- Upper half of a charging dock's tower. It hides the electronics, and the infrared beams that guide the robot home shine through it.
- Datum: midway between the charging contacts, heights from the floor, y to the rear.
- Base: flat top at 43. Outline: hollow front arc, radius 201.3 about (0, −147); rear arc, radius 183.7 about (0, −77); flanks through (±50.6, −20), flaring 21°; corner radii 16.7 in front and 7.7 behind. Its sides lean in by 1.8°. A tongue 2.5 high starts 3 inside the outline.
- Posts of the base: tops at 84, at (±60, 72); 6 mm of a 2.6 screw stands above each.
- Beams: leave the board at heights of 78 to 85, straight ahead and 25° to each side.
- A visible lamp at (20, 80) must show on top. Electronics reach up to 87.
- 50,000 a year; on the floor, where it gets kicked.

A clear window set in an opaque cover would need a joint in plain view. I make the whole cover the window: polycarbonate in a black that passes infrared. It hides the board, needs no second piece and stands a kick better than acrylic. The mould is polished so that the surface doesn't scatter the beams.

The wall is 2.8 thick and continues the base's outline and its lean of 1.8°, which also gives the mould its draft. The top is at 96 with a 1.5 radius, so its underside at 93.2 clears the electronics by about 6.

The cover drops over the base's tongue with 0.2 of play. Two bosses hang from the roof onto the posts at 84 and take the screws from below, so none is seen. Their pilot holes are 2.3 at the mouth, which leaves 2.2 at the screw's tip, about 0.85 of its diameter. The 2.1 that suits a 2.6 screw in ABS would narrow to 2.0 there, and polycarbonate cracks in time round a strained thread. The black blocks visible light, so the lamp gets a 2.2 hole. Inside corners are rounded by 1.4 at the roof and 0.7 at the bosses.

The part in CadQuery (millimetres):

```python
"""Dock window cover."""

from math import atan2, cos, radians, sin, sqrt, tan
import cadquery as cq


def both(*places):
    """Each place at +x, then at -x."""
    return [(side * x, y) for side in (1, -1) for x, y in places]


DRAFT = 0.6
BOSS_D = 5.6
PC_PILOT = 2.3  # at the mouth, for 2.6 screws in polycarbonate
DOCK_FRONT, DOCK_NOSE_X, DOCK_FLARE, TOWER_FRONT, TOWER_REAR, TOWER_FRONT_R, TOWER_REAR_R = -20, 52, 21, 53, 108, 200, 185
DOCK_Z = 0.5
DOCK_SEAM = 43
DOCK_TOP = 96
DOCK_DRAFT = 1.8
DOCK_WALL = 2.8
DOCK_LAMP = (20, 80)
DOCK_TOWERS = both((60, 72))
DOCK_TOWER_TOP = 84


def corner(r, arc_y, reach):
    """Centre of a corner round: r inside the flared side, at reach from (0, arc_y)."""
    slope = tan(radians(DOCK_FLARE))
    x = DOCK_NOSE_X - r / cos(radians(DOCK_FLARE)) + (arc_y - DOCK_FRONT) * slope
    up = (sqrt(reach**2 * (1 + slope**2) - x**2) - x * slope) / (1 + slope**2)
    return x + up * slope, arc_y + up


def tower_plan(by, z):
    """The outline at height z, grown by that much all round."""
    side = -radians(DOCK_FLARE)

    front_y = TOWER_FRONT - TOWER_FRONT_R
    fx, fy = corner(18, front_y, TOWER_FRONT_R + 18)
    front = atan2(front_y - fy, -fx)

    rear_y = TOWER_REAR - TOWER_REAR_R
    rx, ry = corner(9, rear_y, TOWER_REAR_R - 9)
    rear = atan2(ry - rear_y, rx)

    # half of the outline at +x, from front to rear
    f0, f1, f2 = [
        (fx + (18 + by) * cos(a), fy + (18 + by) * sin(a))
        for a in (front, (front + side) / 2, side)
    ]
    r0, r1, r2 = [
        (rx + (9 + by) * cos(a), ry + (9 + by) * sin(a))
        for a in (side, (side + rear) / 2, rear)
    ]

    def across(point):
        return -point[0], point[1]

    return (
        cq.Workplane("XY", origin=(0, 0, z))
        .moveTo(*f0)
        .threePointArc(f1, f2)
        .lineTo(*r0)
        .threePointArc(r1, r2)
        .threePointArc((0, TOWER_REAR + by), across(r2))
        .threePointArc(across(r1), across(r0))
        .lineTo(*across(f2))
        .threePointArc(across(f1), across(f0))
        .threePointArc((0, TOWER_FRONT - by), f0)
        .close()
        .val()
    )


def cup(by, z0, z1, r):
    """A drafted tower whose edge at z1 is rounded: the outside of a shell, or its room."""
    narrowing = (z1 - z0) * tan(radians(DOCK_DRAFT))
    body = cq.Solid.makeLoft([tower_plan(by, z0), tower_plan(by - narrowing, z1)], True)
    return cq.Workplane(obj=body).faces(">Z").edges().fillet(r)


SEAM_IN = (DOCK_SEAM - DOCK_Z) * tan(radians(DOCK_DRAFT))
CEILING = DOCK_TOP - DOCK_WALL

cover = cup(-SEAM_IN, DOCK_SEAM, DOCK_TOP, 1.5).cut(
    cup(-SEAM_IN - DOCK_WALL, DOCK_SEAM, CEILING, DOCK_WALL / 2)
)

# screw bosses, widening toward the ceiling
towers = cq.Workplane("XY", origin=(0, 0, DOCK_TOWER_TOP)).pushPoints(DOCK_TOWERS)
bosses = towers.circle(BOSS_D / 2).extrude(DOCK_TOP - 2 - DOCK_TOWER_TOP, taper=-DRAFT)
cover = (
    cover.union(bosses)
    .edges()
    .filter(lambda e: e.IsClosed() and abs(e.Center().z - CEILING) < 0.01)
    .fillet(DOCK_WALL / 4)
)

# holes over tapered core pins
pilots = (
    cq.Workplane("XY", origin=(0, 0, DOCK_TOWER_TOP))
    .pushPoints(DOCK_TOWERS)
    .circle(PC_PILOT / 2)
    .extrude(DOCK_TOP - 2 - DOCK_TOWER_TOP, taper=0.55)
)
lamp = (
    cq.Workplane("XY", origin=(0, 0, DOCK_TOP - 3))
    .center(*DOCK_LAMP)
    .circle(2.2 / 2)
    .extrude(3)
)

result = cover.cut(pilots).cut(lamp)
```
